Between its front and rear arms, a quadcopter's 3 mm base plate narrows to 32.6 mm and needs help in bending. This part runs under one side of that plate, held by the four M3 arm screws that pass up through it at (±26.5, 18.5) and (±35.5, 10) mm from the frame's centre. A 15 N motor at each end, 77 mm from the middle, bends this side by up to 1.16 N·m, shared with the plate. The screw heads below it are the feet on which the aircraft lands. Make 600 a year, equally fit for left and right.

Depth counts most against this bending, so the bar is 5 mm deep and only 4 mm wide. It is routed from phenolic laminate, which keeps the price low. Even if the bar carried the whole 1,155 N·mm alone, its stress would be about 70 MPa after chamfering, below the laminate's roughly 100 MPa. The plate's share lowers it further.

The span runs 24.5 to 28.5 mm from the centre line, outside the plate's waist. At each end it turns inward to a foot that takes both screws of an arm, so the bar can't swing about one of them. The 3.1 mm holes keep the layers in line. Front and rear ends mirror each other, so the same bar, turned half round, serves the other side.

The model, in FreeCAD:

```python
"""Side bar."""

import math

import FreeCAD as App
import Part
from FreeCAD import Vector

BAR_T = 5.0
EDGE = 0.4  # chamfer round the bar's upper face
ROOT_HOLE = 3.1  # a close fit on the arm screws, in every layer
ROOT_OUTER, ROOT_INNER = (26.5, 18.5), (35.5, 10.0)  # the two screws of each arm
BAR_OUT, BAR_IN = 28.5, 24.5
BAR_END = [(19.3, BAR_OUT, 2), (24.7, 23, 3), (29, 21.7, 3), (39.5, 12, 3), (39.5, 6.3, 3), (32, 6.3, 3), (18.5, 13, 1.5),
           (21.3, 20.3, 1.5), (17.3, BAR_IN, 1.5)]


def outline(corners):
    """A face through the corners (x, y, radius)."""
    points = [Vector(x, y, 0) for x, y, r in corners]
    arcs = []
    for i, point in enumerate(points):
        radius = corners[i][2]
        back = (points[i - 1] - point).normalize()
        ahead = (points[(i + 1) % len(points)] - point).normalize()
        half = back.getAngle(ahead) / 2
        reach = radius / math.tan(half)
        middle = (back + ahead).normalize() * (radius / math.sin(half) - radius)
        arcs.append((point + back * reach, point + middle, point + ahead * reach))
    edges = []
    for i, arc in enumerate(arcs):
        edges.append(Part.LineSegment(arcs[i - 1][2], arc[0]).toShape())
        edges.append(Part.Arc(*arc).toShape())
    return Part.Face(Part.Wire(edges))


def upper_rim(part):
    """The edges round a blank's upper face."""
    return [e for e in part.Edges if e.CenterOfMass.z > BAR_T - 0.01]


ROOT_HOLES = [(end * x, y) for end in (1, -1) for x, y in (ROOT_OUTER, ROOT_INNER)]

bar = outline(BAR_END + [(-x, y, r) for x, y, r in reversed(BAR_END)]).extrude(Vector(0, 0, BAR_T))
bar = bar.makeChamfer(EDGE, upper_rim(bar))
bar = bar.cut([Part.makeCylinder(ROOT_HOLE / 2, BAR_T + 2, Vector(x, y, -1)) for x, y in ROOT_HOLES])

result = bar
Part.show(result)
```
